Two output bars in a 48 V power shelf are pulled by their cables. Your bracket takes that pull into the floor before it reaches soldered joints.

Coordinates: x from the shelf's mid-width, y forward from its rear edge, z from its underside.

- Floor: top face z 1.5; holes for M3 at x −59/−15, y 17/63.
- Left bar: a 16 mm long insulating standoff, M4 thread in its end, ends at x −69.5, y 30, z 51.8, facing left.
- Right bar: the same standoff ends at x −4.5, y 30, z 24.2, facing right.
- Load at each standoff: 30 N along y, or about 42 N along x or z.
- The backplane's terminals start at y 82.

Indoor air, no moisture. 1,500 a year.

One channel serves both bars: a base on the floor and a leg outside each standoff. Two separate angles would leave the spacing between the bars to the play of their screws.

It is 1.52 mm 5052 aluminium, laser cut and folded twice. The base takes four pressed-in nuts, and each leg has a 4.5 mm hole for the standoff's M4 screw.

The legs are 60 mm long in y, from 10 to 70. A pull along y therefore acts parallel to the sheet, where it is stiff. Across, the taller leg is the weak one: 42 N at 47 mm above its bend gives 42 x 47 / 23 = 86 MPa, well under the alloy's yield, though the leg bends about 1.2 mm if nothing else helps. Each leg ends 10 mm above its hole, so the legs differ in height.

The part in OpenSCAD (millimetres):

```openscad
// Bar bracket. A channel on the floor, with a leg beside each output bar.

$fn = 96;

T = 1.52;  // all aluminium sheet; bent at a radius of one thickness
BEND = 2 * T;
M4_CLEAR = 4.5;
CLINCH_HOLE = 4.2;
BACK_Z = 38;
BAR_T = 3.04;
BAR_AT = [[-52, BACK_Z + 13.8], [-22, BACK_Z - 13.8]];  // plus, minus
ANCHOR_Y = 30;
ANCHOR_L = 16;
BRACKET_Y = [10, 70];
BRACKET_RISE = 10;
BRACKET_SCREWS = [44, 46];
BRACKET_X = [BAR_AT[0][0] - BAR_T / 2 - ANCHOR_L - T, BAR_AT[1][0] + BAR_T / 2 + ANCHOR_L + T];

x0 = BRACKET_X[0];
x1 = BRACKET_X[1];
top0 = BAR_AT[0][1] + BRACKET_RISE;
top1 = BAR_AT[1][1] + BRACKET_RISE;

// Points of an arc about c, from angle a0 to a1
function arc(c, r, a0, a1, n = $fn / 4) =
    [for (i = [0:n]) let (a = a0 + (a1 - a0) * i / n) c + r * [cos(a), sin(a)]];

// The channel: down the outside, then back along the inside
module channel() {
    bend0 = [x0 + BEND, T + BEND];
    bend1 = [x1 - BEND, T + BEND];

    translate([0, BRACKET_Y[1], 0])
        rotate([90, 0, 0])
            linear_extrude(BRACKET_Y[1] - BRACKET_Y[0])
                polygon(concat(
                    [[x0, top0]],
                    arc(bend0, BEND, 180, 270),
                    arc(bend1, BEND, 270, 360),
                    [[x1, top1], [x1 - T, top1]],
                    arc(bend1, BEND - T, 360, 270),
                    arc(bend0, BEND - T, 270, 180),
                    [[x0 + T, top0]]
                ));
}

module bracket() {
    difference() {
        channel();

        // Clinch holes in the floor
        translate([(x0 + x1) / 2, (BRACKET_Y[0] + BRACKET_Y[1]) / 2, 0])
            for (i = [-1, 1], j = [-1, 1])
                translate([i * BRACKET_SCREWS[0] / 2, j * BRACKET_SCREWS[1] / 2, 0])
                    cylinder(d = CLINCH_HOLE, h = 3 * T);

        // A screw hole in each leg, level with its bar
        for (i = [0, 1])
            translate([BRACKET_X[i], ANCHOR_Y, BAR_AT[i][1]])
                rotate([0, 90, 0])
                    cylinder(d = M4_CLEAR, h = 4 * T, center = true);
    }
}

bracket();
```
